- Carries the glass code disc of a servomotor's encoder and turns with the shaft, up to 5,000 rpm.
- Datum: the shoulder, 9.5 mm across, at the root of the shaft's stub. Round the shaft, 0.6 mm from the shoulder on the side away from the stub, lies the fixed face of the rear shield; the hub must not touch it. The stub is 7.98 mm across and 7 mm long, with a flat 0.5 mm deep and 4 mm long, centred 3 mm from the shoulder.
- Disc: 26 mm outside, 12 mm hole, 1 mm thick. Its near face belongs 6.9 mm from the shoulder, square to the axis.
- The disc's far face is read at a radius of 10.7 mm, with 1.6 mm to the sensor. Nothing may stand above that face.
- A wall of 32 mm bore, which doesn't turn, surrounds it all. It is fitted after the hub and comes off before it, so the hub can then be reached from the side.
- Must come off for service.
- Up to 90 °C, clean and dry. 20,000 a year.

What counts is that the disc runs true, so bore, pilot and disc seat are turned in one chucking from 6061 bar.

The seat is a flange of 20 mm, 6.9 mm from the shoulder. It supports the disc to a radius of 10 mm, almost under the track, and gives the glue a wide ring. The pilot is 11.95 mm across for the 12 mm hole. At 0.8 mm high it stays 0.2 mm below the disc's far face.

The body is 16 mm across. That leaves 4 mm of wall for the thread of one M3 set screw, 3 mm from the shoulder, which bears on the shaft's flat. A 4 mm screw ends about 0.5 mm inside the surface. A press fit would hold better centred, but would put the glass at risk on removal.

The bore is 8 H7, so the screw pushes the hub 0.01 to 0.02 mm off centre. The disc can shift by about 0.03 mm more on its pilot, unless it is centred before the glue sets. I accept this error, which repeats once per turn.

CAD program (FreeCAD, mm):

```python
"""Encoder hub."""

import FreeCAD as App
import Part
from FreeCAD import Vector

M3 = 3
LEAD_IN = 0.4
COLLAR_EDGE = 0.3
HUB_BORE, HUB_D, HUB_FLANGE_D, HUB_FLANGE_T, HUB_L, HUB_PILOT_D, HUB_PILOT_H = 8, 16, 20, 1.2, 6.9, 11.95, 0.8
SET_SCREW_FROM = 3


def half_section(*points):
    """A section of (radius, z) points, to be revolved about z."""
    corners = [Vector(r, 0, z) for r, z in points]
    return Part.Face(Part.makePolygon(corners + corners[:1]))


def hub_points():
    """The encoder hub's outside, from the shaft's shoulder to the disc's pilot."""
    body, flange, pilot, end = HUB_D / 2, HUB_FLANGE_D / 2, HUB_PILOT_D / 2, HUB_L + HUB_PILOT_H
    return [(body - LEAD_IN, 0), (body, LEAD_IN), (body, HUB_L - HUB_FLANGE_T), (flange, HUB_L - HUB_FLANGE_T), (flange, HUB_L), (pilot, HUB_L), (pilot, end - COLLAR_EDGE), (pilot - COLLAR_EDGE, end)]


bore = HUB_BORE / 2
section = half_section((bore, LEAD_IN), (bore + LEAD_IN, 0), *hub_points(), (bore, HUB_L + HUB_PILOT_H))
hub = section.revolve(Vector(0, 0, 0), Vector(0, 0, 1), 360)
set_screw = Part.makeCylinder(M3 / 2, HUB_D, Vector(0, 0, SET_SCREW_FROM), Vector(0, 1, 0))

result = hub.cut(set_screw)
Part.show(result)
```
